This is the upper deck of a six-arm drone body, over the control boards. Measure from the body centre, with the first arm along x and the others every 60 degrees.

Below it stand six hinge blocks, 33 wide, from radius 128 to 177.5. They have M3 threads at radii 132.5, 152 and 173.5, 13.5 either side of the arm line. Side panels 1 thick stand 142 from the centre, with 8 mm tabs 39 either side of mid-side. A hook 7 wide sweeps radius 151 to 162 on each arm line.

Posts below and above share M3 studs at x ±114, y ±42.5 and ±73.5. A cover 181 across sits on top, with M3 screws at x ±98.5, y ±46; hands must reach the boards under it. Battery leads come down outside the cover at both ends, on the y axis. An aerial mast has five M3 holes, one at y 124 and four on an 18 square around it.

Full thrust pushes each hinge inwards with 1.1 kN. We need 200 a year, first as a low-cost ground build, later for flight from the same drawing.

Reaching the boards and carrying the hinge thrust pull against each other. The service opening is an octagon 150 across with 30 mm corner radii. It lies inside the cover's footprint and leaves 53 mm of sheet between its edge and the back of the hinge blocks at the x-axis arms.

The plate is milled from 2 mm phenolic laminate, which keeps the ground build cheap. The ring around the opening is the weak place, and in this material it must not see flight thrust. The flight build takes carbon sheet.

Noses 34 wide run out to radius 177.5, over the full length of the blocks, so all six screws of each hinge find sheet. The panel slots are chamfered on the underside, because the plate is lowered over the tabs.

The cover's four holes are 4.2, for broaching nuts, since 2 mm of laminate holds no useful thread. Two 20 x 10 slots with round ends, at y ±103, pass the battery leads. Bare edges in carbon could chafe through the leads and short the pack, so each slot gets an oval rubber grommet 1.5 thick, which leaves 17 x 7 clear. In a 17 x 7 slot it would leave only 14 x 4. At y ±103 the grommet has room for lips 2 wide between the cover and the mast's screws.

The model, in CadQuery:

```python
"""Top plate."""

import math
import cadquery as cq

M3_CLEAR = 3.2
LEAD_IN = 0.4
LEG_Y = 58
ARMS = 6
PLATE_T = 2
PLATE_APOTHEM = 147
NOSE_W, NOSE_ROOT_R, NOSE_TIP_R = 34, 10, 1.5
PANEL_T = 1
PANEL_APOTHEM = 142
TAB_W = 8
TAB_X = 39
TAB_PLAY = 0.25
LEAD_SLOT, LEAD_SLOT_Y = (20, 10), 103  # a rubber grommet, 1.5 thick, keeps the leads off the edge and leaves 17 x 7 clear
MAST_PITCH, MAST_Y = 18, 124  # for the foot of the buyer's aerial mast
HATCH, HATCH_FLAT, HATCH_R = 150, 70, 30  # service opening under the cover
POST_X, POST_PITCH = 114, 31
PIVOT_R = 182
BLOCK_W = 33
CHEEK_T = 6
BLOCK_TOP_X = -4.5
TOP_SCREWS_X = (-8.5, -30, -49.5)
LATCH_TRAVEL = 6
LATCH_SETTING = 2  # the closed hook's place can be adjusted by this much either way
HOOK_T = 3
HOOK_X = -23.5
HOOK_SLOT_W, HOOK_SLOT_R = 7.6, 1
COVER_SCREW = (98.5, 46)
PRESS_NUT_HOLE = 4.2
CHEEK_Y = (BLOCK_W - CHEEK_T) / 2
ANGLES = [360 / ARMS * k for k in range(ARMS)]
SIDES = (1, -1)
CORNERS = [(sx, sy) for sx in SIDES for sy in SIDES]


def turned(x, y, angle):
    c, s = math.cos(math.radians(angle)), math.sin(math.radians(angle))
    return (x * c - y * s, x * s + y * c)


def block_screws(xs):
    return [turned(PIVOT_R + x, s * CHEEK_Y, a) for a in ANGLES for x in xs for s in SIDES]


POST_SPOTS = [(sx * POST_X, sy * LEG_Y + s * POST_PITCH / 2) for sx, sy in CORNERS for s in SIDES]
COVER_SPOTS = [(sx * COVER_SCREW[0], sy * COVER_SCREW[1]) for sx, sy in CORNERS]
MAST_SPOTS = [(sx * MAST_PITCH / 2, MAST_Y + sy * MAST_PITCH / 2) for sx, sy in [*CORNERS, (0, 0)]]
TAB_SPOTS = [turned(s * TAB_X, PANEL_APOTHEM, a) for a in ANGLES for s in SIDES]
TAB_SLOT = (TAB_W - 2 * TAB_PLAY, PANEL_T + TAB_PLAY)


def mirrored(half):
    """The corners of an outline that is symmetric about the y axis, from those of its right half."""
    return half + [(-x, y) for x, y in reversed(half)]


def octagon(width, flat, radius):
    a, b = width / 2, flat / 2
    corners = mirrored([(b, -a), (a, -b), (a, b), (b, a)])
    return cq.Workplane("XY").polyline(corners).close().extrude(PLATE_T).edges("|Z").fillet(radius)


def from_centre(edge):
    return math.hypot(edge.Center().x, edge.Center().y)


def body_plate(nose_x):
    """A body plate with its slots for the panels' tabs and the latches' hooks."""
    root = (PLATE_APOTHEM - NOSE_W / 4) / math.cos(math.pi / ARMS)
    tip = PIVOT_R + nose_x
    nose = [(root, -1), (tip, -1), (tip, 1), (root, 1)]
    middle = (root + tip) / 2
    body = (
        cq.Workplane("XY")
        .polyline([turned(x, s * NOSE_W / 2, a) for a in ANGLES for x, s in nose])
        .close()
        .extrude(PLATE_T)
    )
    body = body.edges("|Z").filter(lambda e: from_centre(e) > middle).fillet(NOSE_TIP_R)
    body = body.edges("|Z").filter(lambda e: from_centre(e) < middle).fillet(NOSE_ROOT_R)

    for a in ANGLES:
        spots = [turned(s * TAB_X, PANEL_APOTHEM, a) for s in SIDES]
        body = body.pushPoints(spots).slot2D(sum(TAB_SLOT), TAB_SLOT[1], a).cutBlind(PLATE_T)

    slot_front, slot_back = HOOK_X + (HOOK_T + HOOK_SLOT_R) / 2 + LATCH_SETTING, HOOK_X - (HOOK_T + HOOK_SLOT_R) / 2 - LATCH_TRAVEL
    hook_slots = (
        cq.Workplane("XY")
        .polarArray(PIVOT_R + (slot_front + slot_back) / 2, 0, 360, ARMS)
        .rect(slot_front - slot_back, HOOK_SLOT_W)
        .extrude(PLATE_T)
        .edges("|Z")
        .fillet(HOOK_SLOT_R)
    )
    return body.cut(hook_slots)


def at_tab_mouth(edge):
    return any(math.dist(spot, (edge.Center().x, edge.Center().y)) < TAB_W * 0.6 for spot in TAB_SPOTS)


plate = (
    body_plate(BLOCK_TOP_X)
    .cut(octagon(HATCH, HATCH_FLAT, HATCH_R))
    .pushPoints([(0, LEAD_SLOT_Y), (0, -LEAD_SLOT_Y)])
    .slot2D(*LEAD_SLOT)
    .cutBlind(PLATE_T)
)
plate = plate.faces("<Z").edges().filter(at_tab_mouth).chamfer(LEAD_IN)
plate = (
    plate.pushPoints(block_screws(TOP_SCREWS_X) + POST_SPOTS + MAST_SPOTS + [(s * POST_X, 0) for s in SIDES])
    .circle(M3_CLEAR / 2)
    .cutBlind(PLATE_T)
    .pushPoints(COVER_SPOTS)
    .circle(PRESS_NUT_HOLE / 2)
    .cutBlind(PLATE_T)
)

result = plate
```
